- Closes the fan end of a motor's frame, centres the rear bearing and carries the fan cowl.
- Datum: shaft axis and the frame's rear face. Lengths run towards the fan.
- Frame: 177 mm bore, at least 5 deep, with three M8 threads at 96 mm radius, one at the top. The windings stick out 10 mm, from 50 up to 81.5 mm radius.
- Bearing 6206, 62 mm outside, from 2 to 18. Its outer ring must slide as the shaft warms, against a wave washer 2.8 mm high that pushes with 120 N.
- Shaft seal 30 x 42 x 7, from 22 to 29. The fan's disc turns at 32.
- Cowl: 213 mm inside diameter, three radial M5 screws at 13, in line with the M8 ones. Cooling air leaves between cowl and shield, where a 12 mm finger probe must not enter.
- The rotor's air gap is only 0.4 mm.
- Radial load 0.3 kN. Parts warm by up to 80 K. Wet, dusty air, IP55.
- 20,000 needed yearly.

The bearing seat should stay true when hot. Aluminium would open it by 62 x 11e-6 x 80 = 0.05 mm more than the bearing grows, so the shield is sand cast in iron.

Its 176.97 mm spigot and the bearing pocket both face the frame, so they can be turned in one chucking. That keeps the rotor central in its 0.4 mm gap. The pocket is 62.03 mm, loose enough for the outer ring to slide. Its floor, at 20.8 mm, leaves the washer its 2.8 mm.

The middle is dished towards the fan, which clears the windings by 5 mm endwise. Round them the gap is smaller, 85 - 81.5 = 3.5 mm. The dished wall is 5.5 mm thick.

Three ears take the M8 screws and carry the cowl. They measure 212.6 mm across, to leave room for paint, and have a lead-in. Between them a rim of 96 mm radius narrows the air outlet to 106.5 - 96 = 10.5 mm, less than the probe.

The part in CadQuery (millimetres):

```python
"""Rear shield. z runs along the shaft towards the fan, with y up; the frame's rear face is at z = 238, not at 0."""

import cadquery as cq

FRAME_REAR = 238
BARREL_R = 93.5
REGISTER_R, REGISTER_L, REGISTER_PLAY = 88.5, 5, 0.015  # a transition fit that the shield screws draw home
SCREW_R = 96
LUG_R = 9
LUG_ANGLES = (90, 210, 330)
BEARING_R = 31
BEARING_W = 16
REAR_BEARING = 240
FLOOR_R, WAVE_H, SLIDE_PLAY = 25.5, 2.8, 0.015
SEAL_R = 21
REAR_FLOOR = REAR_BEARING + BEARING_W + WAVE_H
HUB_R, DRUM_IN, DRUM_FLOOR, SHIELD_PARTING, EAR_REAR, SHIELD_REAR = 38, 85, 253, 257, 260, 267
GUARD_R = 96  # a rim that narrows the air outlet to less than a finger
COWL_R = 107.5
COWL_T = 1
COWL_SCREW_Z = 251
COWL_PLAY, EAR_LEAD = 0.2, 1.5  # room for paint and scatter, and a lead-in on the ears
EAR_R = COWL_R - COWL_T - COWL_PLAY


def outline(*corners):
    """A face through corners (u, v), or (u, v, radius) where they are rounded."""
    points = [c[:2] for c in corners]
    shape = cq.Sketch().polygon(points + points[:1])
    for u, v, radius in (c for c in corners if len(c) == 3):
        shape = shape.vertices(cq.selectors.NearestToPointSelector((u, v, 0))).fillet(radius).reset()
    return shape


def revolved(*corners):
    """A body of revolution about z through corners (r, z)."""
    return cq.Workplane("XZ").placeSketch(outline(*corners)).revolve(360, (0, 0, 0), (0, 1, 0))


def at_lugs(body):
    """The body, drawn on the x axis, at each of the lug angles."""
    first, *others = [body.rotate((0, 0, 0), (0, 0, 1), a) for a in LUG_ANGLES]
    for other in others:
        first = first.union(other)
    return first


def ears(reach, front, rear):
    """The rear shield's three ears, which take its screws and carry the cowl."""
    section = cq.Sketch().rect(27, 2 * LUG_R + 3).vertices().fillet(3).reset()
    parting = cq.Workplane("XY", origin=(SCREW_R + 4, 0, SHIELD_PARTING)).placeSketch(section)
    to_front, to_rear = (parting.extrude(z - SHIELD_PARTING, combine=False, taper=1.5) for z in (front, rear))
    return at_lugs(to_front.union(to_rear)).intersect(cq.Workplane("XY").circle(reach).extrude(SHIELD_REAR))


def rear_shield_body():
    spigot, tip, back = REGISTER_R - REGISTER_PLAY, FRAME_REAR - REGISTER_L, DRUM_FLOOR + 5.5
    return revolved((SEAL_R, SHIELD_REAR - 1), (SEAL_R, REAR_FLOOR + 1), (FLOOR_R, REAR_FLOOR + 1), (FLOOR_R, REAR_FLOOR),
                    (BEARING_R + SLIDE_PLAY, REAR_FLOOR), (BEARING_R + SLIDE_PLAY, FRAME_REAR + 1), (BEARING_R + 0.5, FRAME_REAR),
                    (HUB_R, FRAME_REAR), (HUB_R + 0.6, DRUM_FLOOR, 3), (DRUM_IN - 3, DRUM_FLOOR), (DRUM_IN, DRUM_FLOOR - 3), (DRUM_IN, tip),
                    (spigot - 0.5, tip), (spigot, tip + 0.5), (spigot, FRAME_REAR), (BARREL_R - 1.5, FRAME_REAR),
                    (BARREL_R - 1, DRUM_FLOOR - 3, 3), (GUARD_R - 0.1, DRUM_FLOOR), (GUARD_R, SHIELD_PARTING),
                    (GUARD_R - 1, back), (HUB_R + 3, back, 3), (HUB_R - 3, SHIELD_REAR), (SEAL_R + 0.4, SHIELD_REAR))


shield_hole = cq.Workplane("XY", origin=(SCREW_R, 0, 0)).circle(4.5).extrude(SHIELD_REAR)
cowl_hole = cq.Workplane("YZ", origin=(SCREW_R, 0, COWL_SCREW_Z)).circle(2.5).extrude(COWL_R - SCREW_R)

result = (
    rear_shield_body()
    .union(ears(EAR_R, FRAME_REAR, EAR_REAR))
    .cut(revolved((EAR_R - EAR_LEAD, EAR_REAR), (EAR_R, EAR_REAR - 2 * EAR_LEAD), (COWL_R, EAR_REAR)))
    .cut(at_lugs(shield_hole))
    .cut(at_lugs(cowl_hole))
)
```
